- Holds 16 L of pesticide under a drone and carries its 6 kg battery.
- Datum: ground below the centre; x right, y forward, z up.
- Hangs on four M4 screws at (±154, ±67, 312), axes rising outward at 20°.
- Leg axes: x ±289 at z 14, leaning in 20°; y ±67. The tank drops 90 mm, clear of the brackets, then leaves forward between the legs. Body underside: z 496.
- Battery plate, 210 × 302 mm, at z 360. Its holders and the two strap bars beside it need M4 threads at (±20, 135, 360), (0, −153, 360) and (±125, ±20, 387).
- Rear: six M4 threads, pairs 70, 82, 70 apart, rows 24 apart. Front: four, 40 × 26.
- Threaded collars fit necks of 105 mm (filler, 88 opening) and 30 mm (outlet, 20 opening, above z 140).
- 3 g landings: 177 N per hanging screw.
- Shop limits: moulds in two halves, inserts up to 8 mm. 3,000 a year.

Pesticide calls for HDPE, and 3,000 a year for a cheap mould. Rotomoulding gives a seamless 3 mm wall, with outer edges rounded at 6.5 mm so that the melt flows evenly.

The hull is widest, 344 mm, at z 273, where the leaning legs leave room. Grooves let the leg brackets in to the four hanging points. Those use blind brass inserts of 8 mm, moulded in, with plastic all round. The 17 lighter threads are heat-set in blind pockets, so none pierces the wall.

The battery sits in a bay 27 mm deep, which keeps it low. Ribs and strap channels stiffen the bay's floor.

The filler stands on a nose in front of the battery, so it can be filled with the pack in place. Below it a sump reaches z 190, 19 mm under the main floor, and drains the tank. Both necks are plain and moulded closed, since threads would lock in two halves; a jig opens them afterwards.

The model, in CadQuery:

```python
"""Tank."""

import math
import cadquery as cq

DRAFT = 0.6
LEAN = math.tan(math.radians(DRAFT))
TRACK, SPLAY, LEG_Y = 578, 20, 67
FOOT_R = 14
BRACKET_S = 326
BRACKET_REACH = 25
TANK_WALL, TANK_POOL = 3, 1  # the melt pools in the corners inside
TANK_EDGE, TANK_COVE = 6.5, 2  # radii of its edges and of its hollow corners
TANK_TOP, TANK_DECK, TANK_RIDGE, TANK_BOTTOM = 387, 360, 271, 209
TANK_SECTION = [(108, TANK_BOTTOM), (143, 240), (173, TANK_RIDGE), (139, TANK_TOP)]
TANK_BACK = [(0, -188, TANK_DECK), (0, -209, TANK_RIDGE)]
TANK_FACETS = [  # three corners of each flat, on the right side
    [TANK_BACK[0], TANK_BACK[1], (100, -209, TANK_RIDGE)],
    [(0, -209, TANK_RIDGE), (0, -193, 247), (100, -193, 247)],
    [(0, -193, 247), (0, -166, 225), (100, -166, 225)],
    [(0, -166, 225), (0, -20, TANK_BOTTOM), (100, -20, TANK_BOTTOM)],
    [(123, -188, TANK_DECK), (138, -196, 326), (148, -160, TANK_DECK)],
    [(138, -196, 326), (124, -209, TANK_RIDGE), (171, -152, TANK_RIDGE)],
    [(124, -209, TANK_RIDGE), (116, -186, 240), (171, -152, TANK_RIDGE)],
    [(0, 173, TANK_TOP), (0, 202, TANK_RIDGE), (100, 202, TANK_RIDGE)],
    [(0, 202, TANK_RIDGE), (0, 200, 246), (100, 200, 246)],
    [(0, 200, 246), (0, 155, TANK_BOTTOM), (100, 155, TANK_BOTTOM)],
    [(139, 143, TANK_TOP), (112, 173, TANK_TOP), (173, 146, TANK_RIDGE)],
]
SHOULDER = [(-142, TANK_DECK), (-117, TANK_TOP)]
BAY_X, BAY_FRONT, BAY_CORNER = 107, 144, 16
SEAT_X = 149  # the brackets' seats run out here
BACK_PAD, BACK_PAD_DEPTH = (40, 62), 4
BACK_INSERTS = [(sx * x, down) for x, down in ((35, 34), (41, 58), (35, 82)) for sx in (1, -1)]  # M4, for radar or pump
BACK_DIMPLES = [(sx * 23, down) for down in (30, 85) for sx in (1, -1)]
FRONT_INSERTS = [(sx * 20, z) for z in (229, 255) for sx in (1, -1)]  # on the sump, for the flow meter
BROW, BROW_TOP = (92, 150, 166), 390  # the ridge in front of the bay
TANK_POCKET = (5, 9.5)  # blind, for the heat-set inserts of bars, catch, pad and sump, whose knurls stand 0.3 proud of it
LEG_INSERT = (8, 10.5)
INSERT_END = 2
NOSE_X, NOSE_FRONT, NOSE_R, NOSE_RIDGE, NOSE_TOP, NOSE_SLOPE = 67, 310.5, 74, 354, 383, 40
SUMP = [(144, 190), (222, 190), (235, 202), (237, 345), (170, 345), (128, 230)]  # its side view
NECK_Y, NECK_FOOT, NECK_FROM, NECK_TOP = 244, 57.5, 392, 430
NECK_R, NECK_HOLE = 52.5, 88  # the neck and the opening in its flat lip
OUTLET_Y, OUTLET_END = 185, 176
OUTLET_R, OUTLET_HOLE = 15, 20  # the same at the outlet
STRAP_X, STRAP_Y = (79, 91), (-88, -8, 72)  # the battery plate's pairs of strap slots
STRAP_WAY, DECK_RIBS = 4, (-48, 32)  # depth of the tank's channels under them, and two more that stiffen the deck
BAR_PITCH = 40
BAR_X = 125
KEEPER_Y = 135
CATCH_Y = -153
OUT = cq.Location((0, 0, 0), (0, 1, 0), 90)


def inset(points, by):
    """An anticlockwise polygon with its sides moved in."""
    lines = []
    for (x0, y0), (x1, y1) in zip(points, points[1:] + points[:1]):
        length = math.hypot(x1 - x0, y1 - y0)
        a, b = (y1 - y0) / length, (x0 - x1) / length
        lines.append((a, b, a * x0 + b * y0 - by))
    return [((c * e - b * f) / (a * e - b * d), (a * f - c * d) / (a * e - b * d)) for (a, b, c), (d, e, f) in zip(lines[-1:] + lines, lines)]


def oblong(x0, x1, y0, y1):
    return [(x0, y0), (x1, y0), (x1, y1), (x0, y1)]


def stack(*levels, on=cq.Plane.XY()):
    """A flat-sided loft through (height, polygon) pairs whose sides are parallel."""
    rings = [[on.toWorldCoords((x, y, z)) for x, y in points] for z, points in levels]
    sides = [(a[k - 1], a[k], b[k], b[k - 1]) for a, b in zip(rings, rings[1:]) for k in range(len(a))]
    faces = [cq.Face.makeFromWires(cq.Wire.makePolygon(corners, close=True)) for corners in (rings[0], *sides, rings[-1])]
    return cq.Solid.makeSolid(cq.Shell.makeShell(faces))


def drafted(points, *heights, parting=0, on=cq.Plane.XY(), angle=DRAFT):
    """A prism through the heights that has its full size at the parting and narrows away from it."""
    return stack(*[(z, inset(points, abs(z - parting) * math.tan(math.radians(angle)))) for z in heights], on=on)


def slab(x0, x1, y0, y1, z0, z1):
    return cq.Solid.makeBox(x1 - x0, y1 - y0, z1 - z0, cq.Vector(x0, y0, z0))


def group(shapes):
    """Several solids on one workplane."""
    return cq.Workplane().newObject(shapes)


def leg_frames():
    return [cq.Location((0, 0, 0), (0, 0, 1), turn) * cq.Location((TRACK / 2, 0, FOOT_R), (0, 1, 0), -SPLAY) for turn in (0, 180)]


def on_legs(s, x=0, y=LEG_Y):
    """Four frames, at s up each leg."""
    return [frame * cq.Location((x, sy * y, s)) for frame in leg_frames() for sy in (1, -1)]


def facet_plane(corners, depth):
    """The plane of a flat, facing outward, so far inside it."""
    a, b, c = [cq.Vector(*corner) for corner in corners]
    normal = (b - a).cross(c - a).normalized()
    normal = normal * math.copysign(1, normal.dot(a - cq.Vector(0, 0, 300)))
    return cq.Plane(a - normal * depth, b - a, normal)


BACK = cq.Plane(TANK_BACK[0], (1, 0, 0), facet_plane(TANK_FACETS[0], 0).zDir)  # the rear face, y up it from its top edge


def leg_inserts():
    """A frame at the mouth of each of the four large inserts that the tank hangs on, z outward."""
    return [at * OUT for at in on_legs(BRACKET_S, -BRACKET_REACH)]


def front_inserts():
    (y0, z0), (y1, z1) = SUMP[2:4]
    return [cq.Location(cq.Plane((x, y0 + (y1 - y0) * (z - z0) / (z1 - z0), z), (1, 0, 0), (0, z1 - z0, y0 - y1))) for x, z in FRONT_INSERTS]


def tank_inserts():
    """The same for the small ones: strap bars, keeper, catch, rear pad, sump."""
    frames = [cq.Location((sx * BAR_X, sy * BAR_PITCH / 2, TANK_TOP)) for sx in (1, -1) for sy in (1, -1)]
    frames += [cq.Location((sx * BAR_PITCH / 2, KEEPER_Y, TANK_DECK)) for sx in (1, -1)] + [cq.Location((0, CATCH_Y, TANK_DECK))]
    return frames + [cq.Location(BACK) * cq.Location((x, -down, -BACK_PAD_DEPTH)) for x, down in BACK_INSERTS] + front_inserts()


def grown(shape, by, kind="arc"):
    """The solid with its whole surface moved out, or in if by is negative."""
    shells = shape.Solids()[0].shell([], by, kind=kind).Shells()
    solids = [cq.Solid.makeSolid(shell) for shell in shells]
    return (max if by > 0 else min)(solids, key=lambda solid: solid.Volume())


def tank_recesses():
    """Shoulder, battery bay with its strap channels, seats for the brackets, rear pad, the belly's channel and two hand holds."""
    (y0, z0), (y1, z1) = SHOULDER
    step = [(-300, z0), (y0, z0), (2 * y1 - y0, 2 * z1 - z0), (-300, 2 * z1 - z0)]
    bay = [(-BAY_X, -250), (BAY_X, -250), (BAY_X, BAY_FRONT - BAY_CORNER), (BAY_X - BAY_CORNER, BAY_FRONT), (BAY_CORNER - BAY_X, BAY_FRONT), (-BAY_X, BAY_FRONT - BAY_CORNER)]
    groove = [(-BRACKET_REACH, -15), (5, -30), (5, 30), (-BRACKET_REACH, 15)]
    inboard = drafted(oblong(-SEAT_X, SEAT_X, -200, 200), 200, 450, parting=320, angle=2)
    pad = [(-BACK_PAD[1], -110), (BACK_PAD[1], -110), (BACK_PAD[0] - 4, 15), (4 - BACK_PAD[0], 15)]
    belly = facet_plane(TANK_FACETS[3], 0)
    channel = drafted(oblong(STRAP_X[0] - 4, STRAP_X[1] + 4, STRAP_Y[0] - 22, STRAP_Y[-1] + 22), TANK_DECK - STRAP_WAY, TANK_DECK + 2, parting=TANK_DECK - STRAP_WAY, angle=-10)
    ribs = [drafted(oblong(25 - STRAP_X[0], STRAP_X[0] - 25, y - 10, y + 10), TANK_DECK - STRAP_WAY, TANK_DECK + 2, parting=TANK_DECK - STRAP_WAY, angle=-10) for y in DECK_RIBS]
    hold = cq.Workplane("YZ", origin=(121, 0, 229)).rect(40, 70).extrude(60).edges("|X").fillet(7)
    return [stack((-200, step), (200, step), on=cq.Plane.YZ()), drafted(bay, TANK_DECK, TANK_TOP + 5, parting=TANK_DECK, angle=-8),
            channel, channel.mirror("YZ"), *ribs,
            *[stack((230, groove), (400, groove)).moved(at).cut(inboard) for at in on_legs(0)],
            drafted(pad, -BACK_PAD_DEPTH, 2, parting=-BACK_PAD_DEPTH, on=BACK, angle=-10),
            slab(-72, 72, -115, 60, -9, 12).moved(cq.Location(cq.Plane(belly.origin, (1, 0, 0), belly.zDir))),
            hold.val(), hold.rotate((0, 0, 0), (0, 0, 1), 180).val()]


def tank_nose():
    """The round-fronted funnel under the filler, and the sump below it; drawn TANK_EDGE small."""
    r, sump = NOSE_R - TANK_EDGE, inset(SUMP, TANK_EDGE)
    knee = cq.Location((0, NOSE_FRONT - NOSE_R, NOSE_RIDGE + NOSE_R * math.tan(math.radians(NOSE_SLOPE / 2))))
    slope = cq.Location((0, 0, 0), (1, 0, 0), -NOSE_SLOPE)
    sides = cq.Workplane(obj=drafted(oblong(TANK_EDGE - NOSE_X, NOSE_X - TANK_EDGE, 0, 400), 180, NOSE_TOP - TANK_EDGE, parting=NOSE_TOP, angle=1))
    round_front = cq.Workplane(origin=(0, 0, -200)).circle(r).extrude(300).union(slab(-r, r, -200, 0, -200, 100)).val()
    funnel = (
        sides.intersect(round_front.moved(knee))
        .intersect(round_front.moved(knee * slope))
        .intersect(slab(-99, 99, BAY_FRONT + 16, 400, 250, 400))
    )
    return funnel.union(sides.intersect(stack((-99, sump), (99, sump), on=cq.Plane.YZ())))


def tank_form():
    """The faceted tank, drawn small with sharp edges and grown to TANK_COVE over its size, which rounds them."""
    section = inset(TANK_SECTION + [(-x, z) for x, z in reversed(TANK_SECTION)], TANK_EDGE)
    form = cq.Workplane(obj=stack((-230, section), (230, section), on=cq.Plane.XZ()))
    for corners in TANK_FACETS:
        for sx in (1, -1) if corners[0][0] else (1,):
            flat = facet_plane([(sx * x, y, z) for x, y, z in corners], TANK_EDGE)
            form = form.cut(cq.Workplane(flat).box(1500, 1500, 600, centered=(True, True, False)))
    for recess in tank_recesses():
        form = form.cut(grown(recess, TANK_EDGE, "intersection"))
    form = form.union(tank_nose())
    return grown(form.val(), TANK_EDGE + TANK_COVE)


def insert_seats(wall):
    """The room of every insert, or with a wall the boss that the melt lays over it."""
    seats = []
    for frames, (outside, length) in ((leg_inserts(), LEG_INSERT), (tank_inserts(), TANK_POCKET)):
        r, end = outside / 2 + wall, -length - wall
        seat = cq.Workplane(origin=(0, 0, end)).circle(r).extrude(0.5 - wall - end).edges("<Z").fillet(INSERT_END + wall)
        if wall:
            seat = seat.union(cq.Solid.makeCone(r, r + TANK_POOL + 0.5, TANK_POOL + 0.5, cq.Vector(0, 0, -wall - TANK_POOL)))
        seats += [seat.val().moved(at) for at in frames]
    return seats


def tank_dimples(depth):
    ball = cq.Workplane().sphere(6 + depth).val()
    return [ball.moved(cq.Location(BACK) * cq.Location((x, -down, 4.7 - BACK_PAD_DEPTH))) for x, down in BACK_DIMPLES]


def spout(radius, *line, depth):
    """A neck about z on a wall that ends at z = 0: a cove into the given radius, then a line of (radius, z) corners."""
    cove, inner = TANK_COVE + depth, [(r - depth, z) for r, z in line]
    start, rim = (radius - depth, TANK_COVE), (radius + TANK_COVE, -depth)
    middle = (radius + TANK_COVE - cove * math.sqrt(0.5), TANK_COVE - cove * math.sqrt(0.5))
    neck = (
        cq.Workplane("XZ")
        .polyline([start, *inner, (0, inner[-1][1]), (0, -depth - 1), (rim[0], -depth - 1), rim])
        .threePointArc(middle, start)
        .close()
        .revolve(360, (0, 0, 0), (0, 1, 0))
    )
    if depth:
        neck = neck.edges(">Z").chamfer(TANK_POOL)
    return neck.val()


def tank_spouts(depth):
    """Filler neck and outlet, closed as they are moulded."""
    step, top, floor = NECK_FROM - NOSE_TOP - depth, NECK_TOP - NOSE_TOP - depth, SUMP[0][1]
    ease = 0.1 + 0.6 * depth  # the wall rounds the corner at the neck's root
    neck = [(NECK_FOOT, step - 1), (NECK_FOOT - 1, step), (NECK_R + ease, step), (NECK_R, step + ease), (NECK_R - FILLER_COLLAR * LEAN, top)]
    outlet = (OUTLET_R - OUTLET_COLLAR * LEAN, floor - OUTLET_END - depth)
    return [spout(NECK_FOOT, *neck, depth=depth).moved(cq.Location((0, NECK_Y, NOSE_TOP))),
            spout(OUTLET_R, outlet, depth=depth).moved(cq.Location((0, OUTLET_Y, floor), (1, 0, 0), 180))]


def tank_brow(depth):
    x, y0, y1 = BROW
    foot = TANK_TOP - 1.5
    return drafted(inset(oblong(-x, x, y0, y1), depth / 2), foot - depth, BROW_TOP - depth, parting=foot - depth, angle=45)


def tank_outside(form):
    return (
        cq.Workplane(obj=grown(form, -TANK_COVE))
        .union(group([*tank_spouts(0), tank_brow(0)]))
        .cut(group(insert_seats(0) + tank_dimples(0)))
    )


def tank_inside(form):
    """The wall follows every hollow of the mould."""
    return (
        cq.Workplane(obj=grown(form, -TANK_COVE - TANK_WALL))
        .union(group([*tank_spouts(TANK_WALL), tank_brow(TANK_WALL)]))
        .cut(group(insert_seats(TANK_WALL) + tank_dimples(TANK_WALL)))
    )


FILLER_COLLAR, OUTLET_COLLAR = NECK_TOP - NECK_FROM, SUMP[0][1] - OUTLET_END - 0.7 * TANK_COVE  # from the lip to their far ends, which stand on the step and on the cove

form = tank_form()
filler = cq.Workplane(origin=(0, NECK_Y, NECK_TOP + 1)).circle(NECK_HOLE / 2).extrude(-TANK_WALL - 2)
outlet = cq.Workplane(origin=(0, OUTLET_Y, OUTLET_END - 1)).circle(OUTLET_HOLE / 2).extrude(TANK_WALL + 2)
tank = tank_outside(form).cut(tank_inside(form)).cut(filler).cut(outlet)

result = tank
```
